- Purpose: keep hands that come from the front or from above out of a robot's lift gear, and cover the switch beside it.
- Datum: the front edge of the upright motor plate, 19 mm thick, and the gear's axis height. The edge runs 118 mm up and down from there.
- Gear: 84 mm across, axis 70 mm behind the front edge. With its end screw it reaches 69.4 mm inward from the plate's inner face.
- Parts of the moving arm pass 73.5 mm from that face.
- The rack's teeth begin 108 mm behind the front edge. The rack is 20 mm wide and begins 18 mm inward from the plate's inner face. Its back lies 128 mm behind the front edge, against a ledge 6 mm deep that stands 3 mm out from the side of the arm's tube. At the bottom of the arm's stroke the rack's upper end is 75 mm above the axis. From 38 mm inward on, the moving arm's tube begins 100 mm behind the front edge. The plate that carries the arm stands 190 mm behind that edge.
- On the outer side sits a gearhead, up to 130 mm square and 129 mm long. The switch is 90 mm above the axis, and its tail stands 21 mm out from the plate.
- The yearly number is 120.

Two faces need covering, front and top, so one bend does it. I use 1.52 mm DC01 sheet, laser-cut, folded to an L and powder-coated.

The width follows from the neighbours. Inward, the hood ends 71 mm from the plate: just past the gear's end screw and 2.5 mm short of the moving arm. Outward it runs 118 mm over the gearhead, which makes 208 mm in all.

The front wall reaches from 118 mm below the axis to 131 mm above it, which clears the plate's upper end by 13 mm. In front of the arm's tube the top runs back 92 mm and stops 8 mm short of it; around the rack it runs further. On the gearhead's side the front wall is cut away below 45 mm, since there are no teeth to guard; what remains still hides the switch.

A top that ended 92 mm back all along wouldn't keep fingers out from above. The gear reaches 112 mm back, so its last 20 mm, where it runs into the rack, would lie bare under gaps of 16 mm before the rack and 18 mm beside it. The teeth there begin 97 mm below the top, and ISO 13857 asks for 120 mm behind such gaps. Behind the rack the hole would even be 38 mm wide. So the top runs on to 104 mm in front of the rack, as far as 34 mm inward from the plate, and to 180 mm beside the rack, from 14 mm inward out over the gearhead. Behind the rack, from 132 to 180 mm, it reaches 31 mm inward. That leaves 4 mm to the rack and its ledge, 7 mm to the tube's side, and 10 mm to the plate that carries the arm; behind a gap of 10 mm the standard asks for 80 mm, and the teeth are 130 mm away. Since the top then reaches behind the rack, the hood goes on from the gearhead's side.

At the bottom of the stroke the rack's upper end sinks 57 mm below the top and would leave the cut-out open, 24 x 28 mm. So I ask the arm's designer for a bar 20 mm square and 70 mm long, screwed to the tube right above the rack. It stays 33 mm clear of the gear. Until the arm has this bar, a finger can still get in there at the bottom of the stroke.

Two M4 screws, 180 mm apart, hold it to the plate's front edge.

CAD program (FreeCAD, mm):

```python
"""Pinion hood. y = 0 is the motor plate's front edge, z = 0 the gear's axis height; x runs inward, with the plate's inner face at x = -118."""

import math
import FreeCAD as App
import Part
from FreeCAD import Vector

THIN = 1.52
THREE_QUARTERS = 19.05
CLEARANCE = {3: 3.4, 4: 4.5, 5: 5.5, 6: 6.6, 8: 9, 10: 11, 12: 13, 20: 22}
HEAD_LEFT = -118
MOTOR_PLATE_HALF = 118
HOOD_LEFT, HOOD_RIGHT, HOOD_TOP, HOOD_SILL, HOOD_DEEP, HOOD_HOLES = -255, -47, 131, 45, 180, 90
HOOD_CUTS = ((-84, 92, 104), (-104, 104, 132), (-87, 132, HOOD_DEEP))  # x where the top ends, from y to y: before the arm's tube, beside the rack, behind it


def both(half, middle=0):
    return middle - half, middle + half


def brick(xs, ys, zs):
    size = [max(v) - min(v) for v in (xs, ys, zs)]
    return Part.makeBox(*size, Vector(min(xs), min(ys), min(zs)))


def folded(x, bottom, top, deep, t):
    """The section of a bent sheet: up the front, then back along the top, with inner bend radius t."""
    def at(y, z):
        return Vector(x, y, z)

    near, far = t * math.sqrt(0.5), 2 * t * math.sqrt(0.5)
    return Part.Face(Part.Wire([
        Part.makeLine(at(0, bottom), at(0, top - t)),
        Part.Arc(at(0, top - t), at(t - near, top - t + near), at(t, top)).toShape(),
        Part.makeLine(at(t, top), at(deep, top)),
        Part.makeLine(at(deep, top), at(deep, top + t)),
        Part.makeLine(at(deep, top + t), at(t, top + t)),
        Part.Arc(at(t, top + t), at(t - far, top - t + far), at(-t, top - t)).toShape(),
        Part.makeLine(at(-t, top - t), at(-t, bottom)),
        Part.makeLine(at(-t, bottom), at(0, bottom)),
    ]))


hood = folded(HOOD_LEFT, -MOTOR_PLATE_HALF, HOOD_TOP, HOOD_DEEP, THIN).extrude(Vector(HOOD_RIGHT - HOOD_LEFT, 0, 0))
hood = hood.cut(brick((HOOD_LEFT, HEAD_LEFT - THREE_QUARTERS), (-THIN, 0), (-MOTOR_PLATE_HALF, HOOD_SILL)))
for x, y0, y1 in HOOD_CUTS:
    hood = hood.cut(brick((x, HOOD_RIGHT), (y0, y1), (HOOD_TOP, HOOD_TOP + THIN)))  # lets the arm and its rack pass
for z in both(HOOD_HOLES):
    hood = hood.cut(Part.makeCylinder(CLEARANCE[4] / 2, THIN, Vector(HEAD_LEFT - THREE_QUARTERS / 2, -THIN, z), Vector(0, 1, 0)))

result = hood.removeSplitter()
Part.show(result)
```
